- Closes the front of a spring cylinder. Two nested springs push against it from inside, and a 60 mm rod slides through it.
- Datum: the cylinder's front face. It has a 284 mm H7 register 6 mm deep and twelve M10 threads on a 308 mm circle; its flange is 336 mm across.
- Outer spring: 270 mm outside, 33 mm wire, ends 5 mm inside the datum. Inner spring: 192 mm outside, 24 mm wire, ends 39 mm inside.
- Rod bush: 70 mm outside, 50 mm long, inner end 29 mm inside the datum.
- Spring force: 23 to 46 kN, cycling with every move. Neither spring may wander sideways.
- The piston moves 181 mm, so air must get in and out.
- The cylinder, about 230 kg, is hoisted level by two M12 eye bolts, one of them in this part's rim.
- 100 a year, indoors.

It is a stepped disc whose steps each centre something. In ductile iron the steps are cast nearly to shape, which saves turning them out of a thick blank. The spigot and the bush's seat are then cut in one set-up, so the rod runs true to the cylinder.

The flange is 33 mm thick. Inside it follow a 5 mm register, a 202 mm spigot for the outer spring and a 140 mm one for the inner. These are 34 and 25 mm high, each just over its spring's wire, so a whole end coil sits on it. The bush is pressed in at the bottom of a hollow in the inner spigot.

Twelve M10 screws share 46 kN, 3.8 kN each, well under their preload, and their heads are sunk 13 mm. Four 6.6 mm holes hold the casting for machining and stay open as vents. A flat milled on the rim takes the eye bolt's M12 thread.

Even with the rod uncoupled the springs press on the cap with 23 kN, and its screws let go after 20 mm, when 20 kN are still left. A plain cap would give no warning of that. So its front face says in cast letters, 10 mm high, "SPRINGS 23 kN" above the rod and "OPEN ONLY IN A PRESS" below it. They are sunk 1 mm, so that the face still lies flat on the machine's plate.

The model, in build123d:

```python
"""Balancer end cap. x runs toward the cylinder's rear from the axis on which it tilts; the datum, its front face, is at x = -337."""

from math import acos, atan2, copysign, cos, degrees, hypot, pi, radians, sin, tan
from typing import NamedTuple
from build123d import *

STOCK = 4  # how far above a machined face its cut begins; the casting is mostly 3 mm over
LEAD_IN = 0.8
PILOT_PLAY = 0.1  # comes off the spigot's diameter, so that it slips into the cylinder's register
PITCH = {3: 0.5, 4: 0.7, 5: 0.8, 6: 1, 8: 1.25, 10: 1.5, 12: 1.75, 16: 2, 20: 2.5}
TAP_DRILL = {3: 2.5, 4: 3.3, 5: 4.2, 6: 5, 8: 6.8, 10: 8.5, 12: 10.2, 16: 14, 20: 17.5}
CLEARANCE = {3: 3.4, 4: 4.5, 5: 5.5, 6: 6.6, 8: 9, 10: 11, 12: 13.5, 16: 17.5, 20: 22}
SPOT_FACE = {4: 8, 5: 10, 6: 11, 8: 15, 10: 18, 12: 22, 16: 28, 20: 33}


def far(x, z, out):
    return Plane((x, -out, z), (1, 0, 0), (0, 1, 0))


def behind(x, y=0, z=0):
    return Plane((x, y, z), (0, 1, 0), (1, 0, 0))


def ahead(x, y=0, z=0):
    return Plane((x, y, z), (0, 1, 0), (-1, 0, 0))


def polar(length, angle, start=(0, 0)):
    return start[0] + length * cos(radians(angle)), start[1] + length * sin(radians(angle))


def circle(d, count, first=0):
    return tuple(polar(d / 2, first + 360 * k / count) for k in range(count))


CENTRE = ((0, 0),)


class Bore(NamedTuple):
    """A round cut from `stock` above a face to `depth` under it. With no depth it only faces."""
    at: Plane
    d: float
    depth: float = 0
    cored: float = 0  # what is open before the cut
    stock: float = STOCK
    fit: bool = False  # H7, with a lead-in
    spigot: float = 0  # what is left standing in the middle
    points: tuple = CENTRE
    lead_in: float = LEAD_IN


class Flat(NamedTuple):
    """A milled rectangle."""
    at: Plane
    w: float
    h: float
    stock: float = STOCK
    corner: float = 12


class Holes(NamedTuple):
    at: Plane
    points: tuple
    d: float
    depth: float
    thread: float = 0  # tapped so deep; d is then the thread's size
    reamed: bool = False
    fine: float = 0  # the pitch, if not coarse

    @property
    def drill(self):
        return self.d - self.fine if self.fine or not self.thread else TAP_DRILL[self.d]


class Screws(NamedTuple):
    """A set of screws whose heads bear on `at`, and whose threads begin `grip` under it."""
    at: Plane
    points: tuple
    d: int
    length: int
    grip: float
    standard: str = "ISO4762"

    @property
    def name(self):
        return f"{self.standard} M{self.d}x{self.length}"

    def on(self, plane):
        return self._replace(at=Plane(plane.location * self.at.location))

    def through(self, sunk=0):
        return Holes(self.at.offset(sunk), self.points, CLEARANCE[self.d], sunk + self.grip + STOCK + 1)

    def tapped(self, wall=0):
        """Blind, or right through a wall."""
        thread = round(max(self.length - self.grip, wall + 1) + 2 * PITCH[self.d])
        return Holes(self.at.offset(-self.grip), self.points, self.d, thread + round(3 * PITCH[self.d]), thread)

    def seats(self, sunk=STOCK):
        return Bore(self.at, SPOT_FACE[self.d], stock=sunk, points=self.points)

    def places(self, *frames):
        return [frame * self.at.location * Pos(*point) for frame in frames for point in self.points]


class Hub(NamedTuple):
    """In an outline, a circle that it wraps. A plain (x, y, r) is a corner, rounded by r."""
    x: float
    y: float
    r: float


EYE_BOLT = 12
TOOLING_HOLE = 6.6
SHELL_FLANGE_R = 168
SHELL_FRONT = -337
END_CAP = 33
CAP_SPIGOT = (284, 5)
LIFTING_FLAT = SHELL_FLANGE_R - 2
END_CAP_SCREWS = Screws(ahead(SHELL_FRONT - 20), circle(308, 12, 15), 10, 40, 20)
ROD_BUSH = (60, 70, 50)
OUTER_SPIGOT = 202
OUTER_STEP = 34
INNER_STEP = 25
SPRING_GUIDE = (140, 110, 445)
SPRING_SEAT = SHELL_FRONT + CAP_SPIGOT[1]
BUSH_FACE, INNER_SEAT, CAP_NOSE = SPRING_SEAT + 24, SPRING_SEAT + OUTER_STEP, SPRING_SEAT + OUTER_STEP + INNER_STEP
WARNING = (("SPRINGS 23 kN", 75), ("OPEN ONLY IN A PRESS", -75))  # each line, and how far it stands above the rod's axis
WARNING_FACE = Plane((SHELL_FRONT - END_CAP, 0, 0), (0, 0, 1), (-1, 0, 0))  # upright with the eye bolt on top
LETTER_SIZE, LETTER_DEPTH = 14, 1  # of the font, whose capitals are then 10 mm high


def normals(circles):
    """The outward direction of each straight that joins one circle of an outline to the next."""
    return [atan2(b[1] - a[1], b[0] - a[0]) - acos((a[2] - b[2]) / hypot(b[0] - a[0], b[1] - a[1])) for a, b in zip(circles, [*circles[1:], circles[0]])]


def outline(nodes, inset=0, z=0):
    """A closed wire of arcs and tangents, anticlockwise round hubs and rounded corners."""
    ways = normals([node if isinstance(node, Hub) else (*node[:2], 0) for node in nodes])
    arcs = []
    for k, node in enumerate(nodes):
        x, y, r = node
        sweep = (ways[k] - ways[k - 1]) % (2 * pi)
        if not isinstance(node, Hub):
            sweep -= 2 * pi * (sweep > pi)
            r = copysign(r, sweep)
            x, y = polar(-r / cos(sweep / 2), degrees(ways[k - 1] + sweep / 2), (x, y))
        arcs.append([(*polar(r - inset, degrees(ways[k - 1] + sweep * part), (x, y)), z) for part in (0, 0.5, 1)])
    return Wire([edge for before, arc in zip([arcs[-1], *arcs], arcs) for edge in (Edge.make_line(before[2], arc[0]), Edge.make_three_point_arc(*arc))])


def oblong(w, h, r, x=0, y=0):
    return tuple((x + i * w / 2, y + j * h / 2, r) for i, j in ((-1, -1), (1, -1), (1, 1), (-1, 1)))


def prism(nodes, z0, z1, at=Plane.XY):
    return Solid.extrude(Face(outline(nodes, z=z0)), (0, 0, z1 - z0)).moved(at.location)


def spun(points, at=Plane.XY):
    """A body of revolution about the plane's z, through (radius, z) or (radius, z, corner radius)."""
    section = Face(Wire.make_polygon([(p[0], 0, p[1]) for p in points]))
    for r, z, corner in (p for p in points if len(p) == 3):
        section = section.fillet_2d(corner, [section.vertices().sort_by_distance((r, 0, z))[0]])
    return Solid.revolve(section, 360, Axis.Z).moved(at.location)


def rod(at, d, z0, z1):
    return Solid.make_cylinder(d / 2, z1 - z0, at.offset(z0))


def drill_point(d):
    return d / 2 / tan(radians(59))


def machine(*cuts):
    """Takes bores, flats and holes out of the part that is being built."""
    for cut in cuts:
        if isinstance(cut, Flat):
            add(prism(oblong(cut.w, cut.h, cut.corner), 0, cut.stock + 1, cut.at), mode=Mode.SUBTRACT)
            continue
        r = cut.d / 2
        if isinstance(cut, Holes):
            core = cut.drill / 2
            wall = [(r, 0), (r, -cut.thread), (core, -cut.thread)] if cut.thread else [(r, 0)]
            section = [(0, 0), *wall, (core, -cut.depth), (0, -cut.depth - drill_point(2 * core))]
        else:
            top = cut.stock + 1
            wall = [(r + cut.lead_in, top), (r + cut.lead_in, 0), (r, -cut.lead_in)] if cut.fit and cut.lead_in else [(r, top)]
            section = [(cut.spigot / 2, top), *wall, (r, -cut.depth), (cut.spigot / 2, -cut.depth)]
        tool = spun(section)
        add([tool.moved(cut.at.location * Pos(*point)) for point in cut.points], mode=Mode.SUBTRACT)


def lifting_hole(face):
    return Holes(face, CENTRE, EYE_BOLT, 30, 24)


def end_cap_skin():
    inner, outer = SPRING_GUIDE[0] / 2 + 3, OUTER_SPIGOT / 2 + 3
    return spun([(0, BUSH_FACE + 3), (inner - 14, BUSH_FACE + 3, 3), (inner - 12, CAP_NOSE), (inner, CAP_NOSE), (inner + 1, INNER_SEAT + 3), (outer, INNER_SEAT + 3), (outer + 1, SPRING_SEAT + 3),
                 (SHELL_FLANGE_R + 0.5, SPRING_SEAT + 3), (SHELL_FLANGE_R - 0.5, SHELL_FRONT - END_CAP, 4), (0, SHELL_FRONT - END_CAP)], behind(0))


def end_cap_cores():
    return [rod(behind(SHELL_FRONT), ROD_BUSH[0] + 3, -70, 40)]


END_CAP_CUTS = [
    Holes(ahead(SHELL_FRONT - END_CAP), circle(102, 4), TOOLING_HOLE, END_CAP + BUSH_FACE - SHELL_FRONT + STOCK),  # they stay open as vents
    Bore(behind(BUSH_FACE), 86, cored=60), Bore(behind(INNER_SEAT), OUTER_SPIGOT + 14, stock=INNER_STEP, spigot=SPRING_GUIDE[0]),
    Bore(behind(SPRING_SEAT), 2 * SHELL_FLANGE_R + 6, stock=OUTER_STEP, spigot=OUTER_SPIGOT),
    Bore(behind(SHELL_FRONT), 2 * SHELL_FLANGE_R + 6, stock=CAP_SPIGOT[1], spigot=CAP_SPIGOT[0] - PILOT_PLAY),
    Bore(behind(BUSH_FACE), ROD_BUSH[1], ROD_BUSH[2], 60, 0, True), END_CAP_SCREWS.seats(END_CAP - END_CAP_SCREWS.grip), END_CAP_SCREWS.through(),
    Flat(behind(SHELL_FRONT - END_CAP - 0.5, LIFTING_FLAT + 13), 26, 110, END_CAP + 1), lifting_hole(far(SHELL_FRONT - END_CAP / 2, 0, -LIFTING_FLAT)),
]

with BuildPart() as cap:
    add(end_cap_skin())
    add(end_cap_cores(), mode=Mode.SUBTRACT)
    machine(*END_CAP_CUTS)
    with BuildSketch(WARNING_FACE):  # cast, not cut
        for line, height in WARNING:
            with Locations((0, height)):
                Text(line, LETTER_SIZE, font_style=FontStyle.BOLD)
    extrude(amount=-LETTER_DEPTH, mode=Mode.SUBTRACT)

result = cap.part
```
